This pin is the pivot between hand lever and upper jaw in a tying tool. From the tool's middle plane outward on each side: the jaw's wall lies at 6.1 to 7.1 mm, the lever's wall at 7.25 to 8.75 mm. All holes are 4.2 mm. The lever's walls are dished inward round the holes: each dish is 2.35 mm deep with a flat floor 9.5 mm across and sides sloping at 45 degrees. Whatever holds the pin has to fit in there and be put on by hand from outside, at the end of assembly. A latch and its spring also turn on the middle of the pin.

A hard squeeze puts about 1,150 N across the joint, shared by both sides. It swings at every tie, outdoors, with grease. We need 100,000 a year.

Each side carries 575 N, and the wall centres are 1.4 mm apart, so the pin sees 805 Nmm. At 4 mm diameter that is about 130 MPa; at 3 mm it would be 300 MPa. I keep 4 mm, which also suits the holes with 0.2 mm of play.

The pin is cold headed from C10C, with a groove turned for a standard 3.2 mm E-ring. It is case-hardened 0.2 mm against wear, then nickel plated and baked. The head is 7.2 mm across and 1.2 mm high, so it sits inside the dish when the pin is pushed home.

An E-ring goes on from the side, and the dish's rim is in its way. I therefore place the groove 17.8 mm from the head, though the two floors are only 17.5 mm apart. With the pin pushed home the groove stands clear of the floor, and the ring slides in over the sloping side. The price is about 0.6 mm of endwise float, which the joint tolerates.

This needs wider dishes. Over a floor 9.5 mm across, the ring clears the sloping side only with the groove 18.8 mm from the head. Pushed home, the pin's end then stands 3.1 mm above the floor, so 0.75 mm out of the dish; pushed back, the head stands 0.45 mm out on its side. I therefore ask the lever's designer for floors 11.5 mm across, with the lever's edge round them moved out by the same 1 mm. The sloping side then lies as far from the lower groove, so the ring goes on. The end reaches 2.1 mm above the floor and the head 1.8 mm, both inside the dish, with 0.25 mm to spare for the tolerances of pin and pressing. Pin and lever must change together: in a 9.5 mm dish the ring has no room to go on this pin.

The model, in CadQuery, is of the pin alone:

```python
"""Lever pin, head up. The head's underside lies on z = 0, which is 8.75 mm from the tool's middle plane when the pin is pushed home."""

import cadquery as cq

BIG_PIN = 4
PIN_PLAY = 0.1
BIG_RING = (3.2, 7)
RING_T = 0.6
ARM_HALF = 7.1
LEVER_T = 1.5
DIMPLE_HALF, PIN_FLOAT = ARM_HALF + 0.15 + LEVER_T, 0.2  # pushed home, the lever pin lifts its groove so far, and the ring slides on over the dimple's rim; the dimple's floor must be 11.5 across


d = BIG_PIN
grip = 2 * DIMPLE_HALF + PIN_FLOAT
ring = BIG_RING
wide = RING_T + 0.3

r, groove = d / 2, ring[0] / 2

result = (
    cq.Workplane("XY")
    .circle(0.9 * d).extrude(1.2)
    .faces(">Z").edges().fillet(0.4)
    .faces("<Z").edges().fillet(0.2)
    .faces("<Z").workplane().circle(r).extrude(grip + PIN_PLAY)
    .faces("<Z").workplane().circle(groove).extrude(wide)
    .faces("<Z").workplane().circle(r).extrude(0.9)
    .faces("<Z").edges().fillet(0.5)
)
```
